Design the wall that closes the load end of a busway plug, a 200 A switch box used indoors, and carries its hinged cover. Datum: middle of the lower edge, level with the box's back. The body is 440 wide; its end flanges leave 400 between them and have M5 nuts at x ±211, heights 45 and 162. The shut cover rests at height 208.5, and its lip passes 5.5 outside the flanges. On the outer face, two hinge tabs 15 wide sit at x ±161, heights 178 to 196, and a clamp bracket covers x ±138, heights 0 to 22. The cover's earth lead ends inside on an M6 stud, 60 left of centre seen from outside, height 168.5. A 60 N pull on the open cover, 490 from the hinges and stopped by stays 99 from them, loads the hinges with up to 300 N. 1,200 a year.

The wall has to close the box, hold two hinges near its top edge and earth the cover. It is laser cut from 1.5 mm DC01 steel and bent once, which needs no die of its own. After the hinges and bracket are spot welded on, it is powder coated with the earth points masked.

The hinges push between screws that are 422 mm apart, where a flat sheet would bow. So the top edge is turned in as a flange 12 mm deep, and the shut cover rests on it. Turned outward it would hit the cover's lip, which leaves only 4 mm outside the sheet.

The flange is 394 mm long and enters between the body's flanges with 3 mm to spare at each end. Notches 2 mm wide beside it let the bend end without tearing. The four 5.8 mm holes give M5 screws 0.4 mm of play all round.

The model, in FreeCAD:

```python
"""Load wall."""

from math import cos, radians, sin

import FreeCAD as App
import Part
from FreeCAD import Vector

SHEET = 1.5
SCREW_CLEAR = 5.8
WIDTH = 440
DEPTH = 210
BACK = 50  # height of the back on its rails
TOP = BACK + DEPTH
RIM = TOP - SHEET
SIDE = WIDTH / 2
FLANGE = 20
WALL_SCREWS = [(x, TOP - down) for x in (-211, 211) for down in (48, 165)]


def rounded_plate(width, height, t, r, bottom):
    """An upright plate centred on x, from y = 0 to t, with its four corners rounded."""
    plate = Part.makeBox(width, t, height, Vector(-width / 2, 0, bottom))
    corners = [e for e in plate.Edges if e.BoundBox.YLength > t / 2 and e.BoundBox.XLength < t / 2
               and e.BoundBox.ZLength < t / 2]
    return plate.makeFillet(r, corners)


def end_plate(t):
    wall = rounded_plate(WIDTH, RIM - BACK, t, 2, 0)
    holes = [Part.makeCylinder(SCREW_CLEAR / 2, t, Vector(x, 0, z - BACK), Vector(0, 1, 0))
             for x, z in WALL_SCREWS]
    return wall.cut(holes)


high, x = RIM - BACK, SIDE - FLANGE - 3
wall = end_plate(SHEET)
wall = wall.cut(rounded_plate(2 * x + 4, 10, SHEET, 0.9, high - 5))

# stiffens it at the hinges
inner, outer = SHEET, 2 * SHEET  # bend radii
c, s = cos(radians(45)), sin(radians(45))
foot = high - 10
bend_y, bend_z = outer, high - outer
p1 = Vector(-x, 0, foot)
p2 = Vector(-x, 0, bend_z)
p3 = Vector(-x, bend_y, high)
p4 = Vector(-x, 12, high)
p5 = Vector(-x, 12, high - SHEET)
p6 = Vector(-x, bend_y, high - SHEET)
p7 = Vector(-x, SHEET, bend_z)
p8 = Vector(-x, SHEET, foot)
profile = Part.Wire([
    Part.LineSegment(p1, p2).toShape(),
    Part.Arc(p2, Vector(-x, bend_y - outer * c, bend_z + outer * s), p3).toShape(),
    Part.LineSegment(p3, p4).toShape(),
    Part.LineSegment(p4, p5).toShape(),
    Part.LineSegment(p5, p6).toShape(),
    Part.Arc(p6, Vector(-x, bend_y - inner * c, bend_z + inner * s), p7).toShape(),
    Part.LineSegment(p7, p8).toShape(),
    Part.LineSegment(p8, p1).toShape(),
])
strip = Part.Face(profile).extrude(Vector(2 * x, 0, 0))

result = wall.fuse(strip).removeSplitter()
Part.show(result)
```
